At the tail of a quadcopter, two antennas form a V: one 27° above level, one 27° below. Datum: body centre, +y to the rear, z = 0 at the lid's underside.

This part holds on to two 6 mm posts at (±15.25, 35.5) and to the 2 mm lid, which has a slot 20.4 mm wide, open to the rear and ending at y = 29.5, with inner corners of 1.2 mm radius. No screws, please.

The upper antenna is 13.2 mm in diameter and 15 mm long; its axis starts at (0, 35, −5). The lower one has its own holder, pushed on along an axis from (0, 35, −7). That holder's face sits 10 mm out, its 6.9 mm socket ends at 17.2 mm, and a catching groove lies at 14.5 mm.

Leads with 3.6 mm plugs must pass through. They arrive from the front at x = ±4.5, z = −6, and each needs room for a spare turn 28 mm long. Stay within 30 mm above the lid's underside. Crashes happen. 400 a year.

With no screws allowed, the mount must stretch and pinch, so it is moulded in TPU.

A block slides into the lid's slot from behind. Its groove takes in 2.5 mm of the lid and is 0.2 mm tighter than the plate in the middle; draft brings the pinch down to nothing at the block's sides. Two eyes of 5.8 mm, countersunk below, stretch over the posts. They are drilled after moulding.

A hollow in the block, 14 mm wide and 12 mm long, holds the leads' spare turns. It is open to the front and below.

The upper stalk has a 4.6 mm bore, which lets the plug through, and ends in a cup that is smaller than the antenna by 0.3 mm at the floor and, with draft, by 0.07 mm at the mouth. The antenna's top comes about 19 mm above the lid's underside. For the lower holder there is a 7 mm spigot with a 0.35 mm barb that catches in the groove. Its drilled 4.2 mm bore also passes the plug.

The model, in CadQuery:

```python
"""Antenna mount."""

from math import radians, sin, sqrt, tan
import cadquery as cq

PLATE_T = 2
POST_X = 15.25
POST_Y = 35.5
DRAFT = 0.6
BLOCK_W, BLOCK_FRONT, BLOCK_REAR, BLOCK_LOW, BLOCK_PROUD = 20, 27, 41.5, -13.6, 2.2
EYE_D, EYE_LEAD, EYE_R, EYE_H = 5.8, 7, 4.4, 5  # the eyes stretch over the rear posts
BLOCK_LIP, LIP_PINCH = 2.5, 0.2  # the top plate runs so far into a groove in the block, which pinches it
HOLLOW_W, HOLLOW_L, HOLLOW_TOP = 14, 12, -1.4  # room in the block for a spare turn of each coaxial lead, open to the front and below
STALK_D, STALK_BORE, CUP_D, CUP_FLOOR, CUP_TOP, CUP_GRIP = 9.4, 4.6, 17.4, 25.5, 36.5, 0.3  # the cup's floor is so much smaller than the antenna
STALKS = [((0, 35, -5), 27, 0), ((0, 35, -7), -27, 5)]  # root (from the top plate's underside), lean, how much shorter
SPIGOT_D, SPIGOT_BORE, SPIGOT_FROM, SPIGOT_TO, BARB_AT, BARB = 7, 4.2, 15, 22, 19.5, 0.35  # the lower stalk is a piece of its own, on a barbed spigot
ANTENNA_D = 13.2
SLOPE = tan(radians(DRAFT))


def both_sides(half):
    """A closed list of corners (x, y, radius) from those of its +x half."""
    return half + [(-x, y, r) for x, y, r in half[::-1] if x]


def outline(wp, points):
    """A closed wire of straight edges on the workplane, each corner (x, y, radius) rounded."""
    spots = [cq.Vector(x, y, 0) for x, y, _ in points]
    for k, (p, (_, _, r)) in enumerate(zip(spots, points)):
        a = (spots[k - 1] - p).normalized()
        b = (spots[(k + 1) % len(spots)] - p).normalized()
        half = a.getAngle(b) / 2
        start = p + a * (r / tan(half)) if r else p
        wp = wp.lineTo(start.x, start.y) if k else wp.moveTo(start.x, start.y)
        if r:
            middle = p + (a + b).normalized() * (r / sin(half) - r)
            end = p + b * (r / tan(half))
            wp = wp.threePointArc((middle.x, middle.y), (end.x, end.y))
    return wp.close()


def turned(points):
    """A half section (radius, height, corner radius) in the XZ plane, revolved about z."""
    section = outline(cq.Workplane("XZ"), [(*p, 0)[:3] for p in points])
    return section.revolve(360, (0, 0, 0), (0, 1, 0)).val()


def stalk_place(root, lean, short):
    """z runs out along the stalk."""
    return cq.Location(root, (1, 0, 0), lean - 90) * cq.Location((0, 0, -short))


def stalk_outside(start):
    """A stalk's outside."""
    r, cup = STALK_D / 2, CUP_D / 2
    return turned([(0, start), (r, start), (r, CUP_FLOOR - 5.5, 6), (cup, CUP_FLOOR + 0.5, 7), (cup - 0.2, CUP_TOP, 1.2), (0, CUP_TOP)])


def stalk_core(start, beyond=1):
    """Its inside: the lead's bore, and the cup that grips the antenna."""
    bore, seat = STALK_BORE / 2, (ANTENNA_D - CUP_GRIP) / 2
    mouth = [(seat + SLOPE * (CUP_TOP - CUP_FLOOR), CUP_TOP - 0.6), (seat + 0.5, CUP_TOP), (seat + 0.5 + SLOPE * beyond, CUP_TOP + beyond), (0, CUP_TOP + beyond)]
    return turned([(0, start), (bore, start), (bore + SLOPE * (CUP_FLOOR - start), CUP_FLOOR), (seat, CUP_FLOOR), *mouth])


def hollow_plan(length):
    """The roof of the block's hollow, so far forward from its rear wall."""
    rear = BLOCK_FRONT + HOLLOW_L
    return outline(cq.Workplane("XY", origin=(0, 0, HOLLOW_TOP)),
                   both_sides([(HOLLOW_W / 2, rear, 1.5), (HOLLOW_W / 2 + 1.5 * SLOPE * length, rear - length, 0)]))


def antenna_mount_moulding():
    """Before it is drilled. In the frame's x and y; z = 0 is the top plate's underside."""
    top, neck, spigot = PLATE_T + BLOCK_PROUD, BLOCK_FRONT + BLOCK_LIP, SPIGOT_D / 2
    (upper, lower), short = (stalk_place(*s) for s in STALKS), STALKS[1][2]

    ears_plan = outline(
        cq.Workplane("XY", origin=(0, 0, 1)),
        both_sides([(HOLLOW_W / 2, POST_Y + EYE_R + 0.3, 0), (POST_X + EYE_R, POST_Y + EYE_R, 4), (POST_X + EYE_R, POST_Y - EYE_R, 4), (HOLLOW_W / 2, neck, 0)]),
    ).extrude(-EYE_H - 2)
    ears = (
        cq.Workplane("YZ")
        .center(POST_Y - 1, -EYE_H / 2)
        .rect(4 * EYE_R, EYE_H)
        .extrude(POST_X + EYE_R + 1, taper=DRAFT)
        .mirror("YZ", union=True)
        .intersect(ears_plan)
    )

    middle = outline(
        cq.Workplane("YZ"),
        [(BLOCK_FRONT, BLOCK_LOW, 1), (BLOCK_REAR, BLOCK_LOW, 1), (BLOCK_REAR, top, 1.2), (BLOCK_FRONT, top, 1.2),
         (BLOCK_FRONT, PLATE_T + 0.3, 0), (BLOCK_FRONT + 0.6, PLATE_T - LIP_PINCH, 0), (neck, PLATE_T - LIP_PINCH, 0), (neck, 0, 0), (BLOCK_FRONT, 0, 0)],
    ).val()
    side = middle.offset2D(-SLOPE * BLOCK_W / 2, "intersection")[0].moved(cq.Location((BLOCK_W / 2, 0, 0)))
    block = cq.Workplane(obj=cq.Solid.makeLoft([middle, side], True)).mirror("YZ", union=True)
    # rounds the upper and lower side edges
    block = block.intersect(
        outline(cq.Workplane("XZ", origin=(0, BLOCK_REAR + 1, 0)),
                both_sides([(BLOCK_W / 2, top + 0.1, 1.4), (BLOCK_W / 2, BLOCK_LOW - 0.1, 1.4)]))
        .extrude(BLOCK_REAR - BLOCK_FRONT + 2)
    )
    # and the upright ones
    block = block.intersect(
        outline(cq.Workplane("XY", origin=(0, 0, BLOCK_LOW - 1)),
                both_sides([(BLOCK_W / 2, BLOCK_REAR + 0.1, 1), (BLOCK_W / 2, BLOCK_FRONT - 0.1, 2)]))
        .extrude(top - BLOCK_LOW + 2)
    )
    # clears the round corners of the plate's slot
    block = block.cut(
        cq.Workplane("XY", origin=(0, 0, -0.4))
        .pushPoints([(BLOCK_W / 2, neck), (-BLOCK_W / 2, neck)])
        .polygon(4, 2 * sqrt(2))
        .extrude(PLATE_T + 0.6)
    )

    lower_stalk = turned([(0, short), (STALK_D / 2, short), (STALK_D / 2, SPIGOT_FROM), (spigot, SPIGOT_FROM), (spigot, BARB_AT), (spigot + BARB, BARB_AT),
                          (spigot - 0.2, SPIGOT_TO), (0, SPIGOT_TO)])
    return (
        block.union(ears)
        .union(cq.Workplane(obj=stalk_outside(0).moved(upper)))
        .union(cq.Workplane(obj=lower_stalk.moved(lower)))
        .cut(hollow_plan(HOLLOW_L + 1).extrude(BLOCK_LOW - 2))
        .cut(cq.Workplane(obj=stalk_core(2).moved(upper)))
    )


eyes = cq.Workplane(cq.Plane(origin=(0, POST_Y, -EYE_H), xDir=(1, 0, 0), normal=(0, 0, -1)))
mount = (
    antenna_mount_moulding()
    .copyWorkplane(eyes)
    .pushPoints([(POST_X, 0), (-POST_X, 0)])
    .cskHole(EYE_D, EYE_LEAD, 90)
)
spigot_bore = cq.Workplane("XY", origin=(0, 0, STALKS[1][2] + 2)).circle(SPIGOT_BORE / 2).extrude(SPIGOT_TO)
mount = mount.cut(cq.Workplane(obj=spigot_bore.val().moved(stalk_place(*STALKS[1]))))

result = mount
```
